A gas valve hangs below a steel deck on a thin welded tube that mustn't carry its weight or a spanner's torque. Design its support, ten a year. Take z = 0 at the deck's underside and x = 0 at the valve's flat back; the support lies on the −x side. The deck has two M6 threads, 13 mm deep, at x = −6, y = ±26. The valve's centre is at y = 48, z = −118. Two M4 × 40 screws pass through its 30.7 mm body at y = 35, z = −103 and at y = 61, z = −133. A gas branch crosses along x at y = 48, z = −32.5, and its nut needs 15 mm of room all round. Tightening the valve's actuator puts 25 N m on it about an axis along x. The air is dry and at room temperature.

Both sets of screws can be met by one flat plate on edge, so nothing is folded or welded. I cut it from 12 mm 6061-T6. The thickness holds the 7.5 mm clearance holes for the M6 screws edgewise, and gives the M4 screws thread for the 9.3 mm by which they pass the valve.

A foot, 72 × 15 mm, lies against the deck. A stem 28 mm wide drops from its middle, and a 44 mm high arm reaches sideways behind the valve. This keeps the stem 34 mm from the branch's axis, and the foot's nearest corner more than 20 mm.

The 25 N m lies in the plate's strong plane: 25,000 / (12 × 28² / 6) = 16 MPa in the stem, and 25,000 / 52 = 480 N on each M6 screw. The laser cuts the outline; the foot is then milled square, so that the valve hangs true.

CAD program (build123d, mm):

```python
"""Vent bracket. Hangs the vent valve from the deck, so that its weight, its hoses and a spanner don't load the welded stub.

Drawn where it stands in the machine: the brief's origin is at (162.3, 68, 320) here, and the axes point the same way.
"""

from build123d import *

UP = (0, 0, 1)
RIGHT = (1, 0, 0)
BACK = (0, 1, 0)
CUT = Mode.SUBTRACT
DECK_Z, DECK_T = 336, 16
UNDER_DECK = DECK_Z - DECK_T
FRAME_CLEAR = {4: 5.5, 6: 7.5}  # clearance holes by thread, wide enough to take up the welded tube's tolerance
CX, CY = 178, 209
VENT_PORT = (0, -93)
LEG = 10.5
LINE_SEAT = 2
MALE_L, GLAND_L = 32, 26  # from the seal to the weld end
BODY_L, BODY_W, BODY_AXIS, STICK_H, BODY_HOLES = 34, 34, -15, 15.7, ((15, 13), (-15, -13))  # the length lies between its sockets' floors
BRACKET_T, BRACKET_Y, BRACKET_STEM, BRACKET_FOOT, BRACKET_ARM, BRACKET_PITCH = 12, 68, 28, (72, 15), 44, 52  # the vent valve's
BRACKET_X = CX + VENT_PORT[0] - STICK_H - BRACKET_T / 2
BRACKET_BOLTS = [(BRACKET_X, BRACKET_Y + side * BRACKET_PITCH / 2) for side in (-1, 1)]
STUB_L = 24


def on(point, way=UP, x=None):
    """A place at that point, with its z along way."""
    return Location(Plane(origin=point, z_dir=way, x_dir=x or (BACK if abs(Vector(way).X) > 0.9 else RIGHT)))


def prism(outline, start, end, mode=Mode.ADD, plane=Plane.XY, radius=0):
    """Extrudes an outline between two heights over a plane."""
    with BuildSketch(plane.offset(start)) as section:
        with BuildLine():
            Polyline(outline, close=True)
        make_face()
        if radius:
            fillet(section.vertices(), radius)
    extrude(section.sketch, end - start, dir=plane.z_dir, mode=mode)


def rod(d, start, end, points=((0, 0),), plane=Plane.XY, mode=Mode.ADD):
    with BuildSketch(plane.offset(start)) as section:
        with Locations(*points):
            Circle(d / 2)
    extrude(section.sketch, end - start, mode=mode)


def drill(d, start, end, points=((0, 0),), plane=Plane.XY):
    rod(d, start, end, points, plane, CUT)


ALONG_X = Plane.YZ


def round_chamber(points):
    return [(CX + x, CY + y) for x, y in points]


VENT_CROSS_Z = UNDER_DECK + LINE_SEAT - STUB_L - LEG
VENT_VALVE = on((*round_chamber([VENT_PORT])[0], VENT_CROSS_Z - LEG - MALE_L - GLAND_L - BODY_L / 2), RIGHT, UP)
VENT_SCREWS = [VENT_VALVE * Pos(x, y, -BODY_AXIS) for x, y in BODY_HOLES]

(foot, high), stem, (_, y, z) = BRACKET_FOOT, BRACKET_STEM / 2, VENT_VALVE.position
reach, top, bottom, sole = y + BODY_W / 2 + 2 - BRACKET_Y, z + BRACKET_ARM / 2, z - BRACKET_ARM / 2, UNDER_DECK - high
outline = [(-foot / 2, UNDER_DECK), (-foot / 2, sole), (-stem, sole), (-stem, bottom), (reach, bottom), (reach, top), (stem, top), (stem, sole), (foot / 2, sole), (foot / 2, UNDER_DECK)]
faces = BRACKET_X - BRACKET_T / 2, BRACKET_X + BRACKET_T / 2
with BuildPart() as piece:
    prism([(BRACKET_Y + across, up) for across, up in outline], *faces, plane=ALONG_X, radius=4)
    drill(FRAME_CLEAR[6], sole, UNDER_DECK, BRACKET_BOLTS)
    drill(4, *faces, [(screw.position.Y, screw.position.Z) for screw in VENT_SCREWS], ALONG_X)

result = piece.part
```
